- The upper half of a gripper that pinches a moving tape up to 12 mm wide.
- Datum: a tapped M2.5 hole in the floor of the slot that carries the jaw; x along the tape, y across it, z up.
- Carriage: slot 12.12 wide along y, open above, ending at the carriage's face at y = 3.5.
- Rubber pad: 10 along x, 8 along y, 1.5 thick, with the 1 mm nearest the tape ramped at 30° to it at both x ends. Its gripping face looks down, with its middle at x = 0, y = 11, z = -1.
- The tape is centred under the pad, and a new tape's end arrives from the -x side.
- Load: 11.5 N upward on the pad and 6 N along the tape.
- The jaw rises up to 2.1 mm; a fixed plate hangs at z = 8.5, with a 5 mm hole above the screw for its key.
- It is a wearing part, changed from above with one key.
- Dry room, 40 a year.

This is a short finger, 12 mm wide, lying in the carriage's slot with 0.12 mm of play. The slot squares it up, so one M2.5 screw is enough and a change takes no adjusting.

Strength hardly matters: 11.5 N at 11 mm from the screw gives about 7 MPa in the 7 mm of full thickness left beside its head. The screw sets the thickness. Its 2.5 mm head is sunk 2.6, and 1.4 mm of steel stays under it. At 4 mm the jaw also keeps well below the fixed plate when lifted.

The pad is bonded into a seat 0.5 mm deep, which leaves 1 mm of rubber standing out. The seat's 1 mm side walls take the tape's pull, so the glue is not sheared. Toward the screw the seat runs 1.6 mm past the pad, so that the cutter's round corners stay clear of the pad's square ones.

It is milled from C45 and nickel plated.

The model, in CadQuery:

```python
"""Upper jaw."""

import cadquery as cq

CLEAR = {2: 2.4, 2.5: 2.9, 3: 3.4, 5: 5.5}
COUNTERBORE = {2: 4.2, 2.5: 5, 3: 6}
SEAT_R = 1.6
JAW_W, JAW_Y = 12, (-3.5, 4.5)  # for tape up to 12 wide and from foil to 1 thick
PAD_L = 10
PAD_SEAT = 0.5
UPPER_JAW_Y = -10.5  # under its screw
UPPER_JAW_T, UPPER_JAW_HEEL, UPPER_JAW_SINK = 4, 3.5, 2.6

near, far = (y - UPPER_JAW_Y for y in JAW_Y)

# the pad's seat
seat = (
    cq.Workplane("XY", origin=(0, near - SEAT_R, 0))
    .box(PAD_L, far - near + 3 * SEAT_R, PAD_SEAT, centered=(True, False, False))
    .edges("|Z")
    .fillet(SEAT_R)
)

jaw = (
    cq.Workplane("XY", origin=(0, -UPPER_JAW_HEEL, 0))
    .box(JAW_W, UPPER_JAW_HEEL + far, UPPER_JAW_T, centered=(True, False, False))
    .edges(">Y and >Z")
    .chamfer(1.5)
    .cut(seat)
    .faces(">Z")
    .workplane(origin=(0, 0, 0))
    .cboreHole(CLEAR[2.5], COUNTERBORE[2.5], UPPER_JAW_SINK)
)

result = jaw
```
